This small gear sits on the motor of a solar toy car and drives the axle's gear. Datum: the front of the motor's can, on the shaft's axis.

1. Shaft: 1 mm steel, 6 mm long, plain. A pupil pushes the gear on by hand to a fixed place.
2. Mating gear: 38 teeth, module 0.5, 20°, 20 mm over the tips, roots 0.85 mm inside the pitch circle, teeth thinned by 0.24 mm. Its disc lies between 5.1 and 6.6 mm and floats 0.3 mm either way.
3. The reduction is 4.75. The centres are 11.64 mm apart, give or take 0.25 mm.
4. The motor is slid along its axis into mesh, by feel.
5. The deck lies 3 mm below the axis and ends at 1.7 mm; the gear passes over it as the motor slides. A wheel begins at 9.4 mm.
6. The motor gives 0.11 mN m at most. It runs dry.
7. 200,000 a year.

38 / 4.75 leaves 8 teeth. So few have weak roots, so the profile is shifted outward by 0.3 module. The flanks are cut back 5° at the root, where the large gear's tips swing through. The tips measure 5.3 mm across and clear the deck by 0.35 mm as the motor slides.

The bore is blind and 3.5 mm deep. The shaft stops on its floor, which puts the gear between 2.5 and 7.5 mm: enough for the other disc and its float, and 1.9 mm short of the wheel. Three ribs, 0.2 mm wide and 0.05 mm tight, grip the shaft. The flutes leave 0.7 mm of wall under the tooth roots. I estimate a push of 25 N.

The outer tooth ends are chamfered 0.3 mm, to lead them into mesh as the motor slides. It is moulded in acetal through one gate in the middle of the closed end, so the melt runs evenly down the pin and leaves no weld line in the thin hub.

CAD program (build123d, mm):

```python
"""Pinion. The bore opens at z = 0, toward the motor, 2.5 mm out from the front of its can."""

from math import acos, cos, degrees, pi, radians, sin, tan
from build123d import *

FLUTE_D, CRUSH_RIB_ROOT_R = 2.3, 0.06  # the first is a default that this gear doesn't use; the second rounds the roots of its ribs
LEAD_IN = 0.3  # at the mouths of pressed bores
MODULE, PRESSURE_ANGLE = 0.5, 20
PINION_TEETH = 8
PINION_SHIFT = 0.3  # modules; it thickens the roots of so few teeth
DEDENDUM = 1.7  # modules
PINION_UNDERCUT = 5  # degrees off each flank at the root, where the gear's tips swing through
ROOT_R = 0.12
PINION_L = 5
PINION_BORE = 0.95  # over the crush ribs, 0.05 tight on the motor's shaft
PINION_BORE_DEPTH = 3.5  # blind: the shaft stops on its floor
PINION_FLUTE_D, PINION_RIBS = 1.2, (3, 0.2)  # it goes on with about 25 N, and its hub bears a sixth of yield
PINION_CHAMFER = 0.3  # leads its teeth endwise into the gear's
UP = (Align.CENTER, Align.CENTER, Align.MIN)


def polar(radius, angle):
    return radius * cos(radians(angle)), radius * sin(radians(angle))


def bore_edges(part, bore):
    """The round edges of a central bore, from the lowest up."""
    return part.edges().filter_by(GeomType.CIRCLE).filter_by(lambda e: abs(e.radius - bore / 2) < 1e-4).sort_by(Axis.Z)


def bore_flutes(ribs, low, high, flute_d=FLUTE_D):
    """Flutes along a pressed bore, which leave its crush ribs standing."""
    count, width = ribs
    with BuildPart(mode=Mode.PRIVATE) as flutes:
        with BuildSketch(Plane.XY.offset(low)) as sectors:
            Circle(flute_d / 2)
            with PolarLocations(0, count):
                Rectangle(flute_d, width, align=(Align.MIN, Align.CENTER), mode=Mode.SUBTRACT)
            fillet(sectors.vertices().filter_by(lambda v: Vector(v.X, v.Y).length > flute_d / 4), CRUSH_RIB_ROOT_R)
        extrude(amount=high - low)
    return flutes.part


def spur_outline(teeth, shift=0, thinning=0, undercut=0):
    """Involute teeth, the first one on +x."""
    alpha, pitch_r = radians(PRESSURE_ANGLE), MODULE * teeth / 2
    base_r, tip_r, root_r = pitch_r * cos(alpha), pitch_r + MODULE * (1 + shift), pitch_r - MODULE * (DEDENDUM - shift)
    thickness = MODULE * (pi / 2 + 2 * shift * tan(alpha)) - thinning
    start_r = max(base_r, root_r + 2 * ROOT_R)

    def half_angle(radius):
        roll = acos(base_r / radius)
        return degrees(thickness / (2 * pitch_r) + tan(alpha) - alpha - tan(roll) + roll)

    radii = [start_r + (tip_r - start_r) * (k / 4) ** 1.5 for k in range(5)]
    step, foot, tip = 360 / teeth, half_angle(start_r), half_angle(tip_r)
    neck = foot - undercut
    toe = neck + degrees(ROOT_R / root_r)
    with BuildLine(mode=Mode.PRIVATE) as tooth:  # from the foot of one tooth to the foot of the next
        for side in (-1, 1):
            Spline(*[polar(r, side * half_angle(r)) for r in radii])
            flank = Line(polar(start_r, side * foot), polar(root_r + ROOT_R, side * neck))
            TangentArc(flank @ 1, polar(root_r, side * toe), tangent=flank % 1)
        ThreePointArc(polar(tip_r, -tip), polar(tip_r, 0), polar(tip_r, tip))
        ThreePointArc(polar(root_r, toe), polar(root_r, step / 2), polar(root_r, step - toe))
    return Face(Wire([edge.rotate(Axis.Z, k * step) for k in range(teeth) for edge in tooth.edges()]))


teeth = spur_outline(PINION_TEETH, shift=PINION_SHIFT, undercut=PINION_UNDERCUT)
flutes = bore_flutes(PINION_RIBS, 0, PINION_BORE_DEPTH, PINION_FLUTE_D)
tip_r = MODULE * (PINION_TEETH / 2 + 1 + PINION_SHIFT)
with BuildPart() as pinion:
    extrude(teeth, amount=PINION_L, dir=(0, 0, 1))
    with BuildSketch(Plane.XZ):
        Polygon((tip_r - PINION_CHAMFER, PINION_L), (tip_r + PINION_CHAMFER, PINION_L - 2 * PINION_CHAMFER), (tip_r + PINION_CHAMFER, PINION_L), align=None)
    revolve(axis=Axis.Z, mode=Mode.SUBTRACT)
    Cylinder(PINION_BORE / 2, PINION_BORE_DEPTH, align=UP, mode=Mode.SUBTRACT)
    chamfer(bore_edges(pinion, PINION_BORE)[0], LEAD_IN)
    add(flutes, mode=Mode.SUBTRACT)

result = pinion.part
```
